Each side of a robot's shoulder ends in a flat cheek that needs closing. On one side a belt drive runs there; on the other lies an opening for cables. Both sides take the same piece, so 800 are needed a year. Datum: the cheek's face, with the joint axis at x = 0 and the motor axis at x = 150 (mm).
- Cheek outline: radius 75 about each axis, with a waist 130 wide between them.
- Threads: M4 at x 0 and 150, y ±67.5, 9.5 deep.
- Large pulley: 76 across at x 0, standing 15.5 out of the face.
- Motor shaft and pulley: 45 across at x 150, standing 15 out.
- On the other side, cables and their clip: along y 0, standing 13 out.
- At least 3 clear of anything that turns.
- Comes off for belt checks with a hex key, from outside.
- Visible surface in a dry hall; no load but knocks.

The cover is a shallow pan that follows the cheek, 1 mm inside its edge so that small errors of the casting don't show as an overhang. At 800 a year, with a waisted outline and rounded edges, a simple two-part mould suits it. I use ABS, which paints well and takes knocks.

The wall is 2.4 mm, but only 1.3 mm round the notches for the screws. At 22 mm high, the ceiling lies 19.6 mm above the face and clears the large pulley by 4.1 mm. The outer edge is rounded by 14 mm, and the sides have 2° of draft.

The four screws sit in notches that open through the sides, with their heads on seats 3 mm above the rim. They are in plain reach, and the mould needs no slides for them. An M4 × 10 screw leaves 7 mm in the thread. Seats 9 mm high, with M4 × 16 screws, would hold no better: the blocks under the heads would be solid and about 5 mm thick, twice the wall, and the visible sides would show sink marks there. At 3 mm the seats are only a quarter thicker than the wall. Inside corners are rounded by 1.2 mm. The outline is symmetrical, and the ceiling clears the cables' clip by 6.6 mm, so the same moulding fits left and right.

The part in CadQuery (millimetres):

```python
"""Shoulder cover."""

import cadquery as cq

COVER_WALL, DRAFT = 2.4, 2
CLEARANCE = {2.5: 2.9, 3: 3.4, 4: 4.5, 5: 5.5, 6: 6.6, 8: 9, 10: 11}
CHEEK_R = 75
CHEEK_WAIST = 65
J2_CENTRES = 150
SHOULDER_COVER_HIGH = 22


def peanut(inset=0):
    """The shoulder's cheek: from the joint axis, x toward the motor."""
    r, waist, half = CHEEK_R - inset, CHEEK_WAIST - inset, J2_CENTRES / 2
    hollow = (half**2 + waist**2 - r**2) / (2 * (r - waist))
    u, v = half * r / (r + hollow), (waist + hollow) * r / (r + hollow)
    return (
        cq.Workplane("XY")
        .moveTo(u, v)
        .threePointArc((-r, 0), (u, -v))
        .threePointArc((half, -waist), (J2_CENTRES - u, -v))
        .threePointArc((J2_CENTRES + r, 0), (J2_CENTRES - u, v))
        .threePointArc((half, waist), (u, v))
        .close()
    )


SCREW_Y = CHEEK_R - 7.5
SHOULDER_SCREWS = [(u, v) for u in (0, J2_CENTRES) for v in (SCREW_Y, -SCREW_Y)]
SEAT = 3  # under the cover's screw heads; a high one would be a thick block, and leave sink marks


def pan(outline, high, edge):
    return outline.extrude(high, taper=DRAFT).faces(">Z").edges().fillet(edge)


def notches(wide, low):
    """A drafted notch at each screw, open to the side."""
    return (
        cq.Workplane("XY", origin=(0, 0, low))
        .pushPoints([(x, y + (8 if y > 0 else -8)) for x, y in SHOULDER_SCREWS])
        .slot2D(16 + wide, wide, 90)
        .extrude(40, taper=-DRAFT)
    )


def is_ridge(edge):
    """The edges above the rim at which a notch and the room make an outside corner."""
    c = edge.Center()
    return (
        c.z > 0.1
        and abs(c.y) > 60
        and min(abs(c.x), abs(c.x - J2_CENTRES)) < 8
        and abs(abs(c.y) - SCREW_Y) > 0.1  # not where a notch's flat side runs into its round end
    )


m = 4
wide = 1.75 * m + 1

outside = pan(peanut(1), SHOULDER_COVER_HIGH, 14).cut(notches(wide, SEAT))

# The room's corners are rounded by half a wall; more would run them into the ceiling's edge
room = (
    pan(peanut(1 + COVER_WALL), SHOULDER_COVER_HIGH - COVER_WALL, 14 - COVER_WALL)
    .cut(notches(wide + COVER_WALL, -0.01))
    .edges()
    .filter(is_ridge)
    .fillet(COVER_WALL / 2)
)

holes = (
    cq.Workplane("XY", origin=(0, 0, -1))
    .pushPoints(SHOULDER_SCREWS)
    .circle(CLEARANCE[m] / 2)
    .extrude(SEAT + 2)
)

result = outside.cut(room).cut(holes)
```
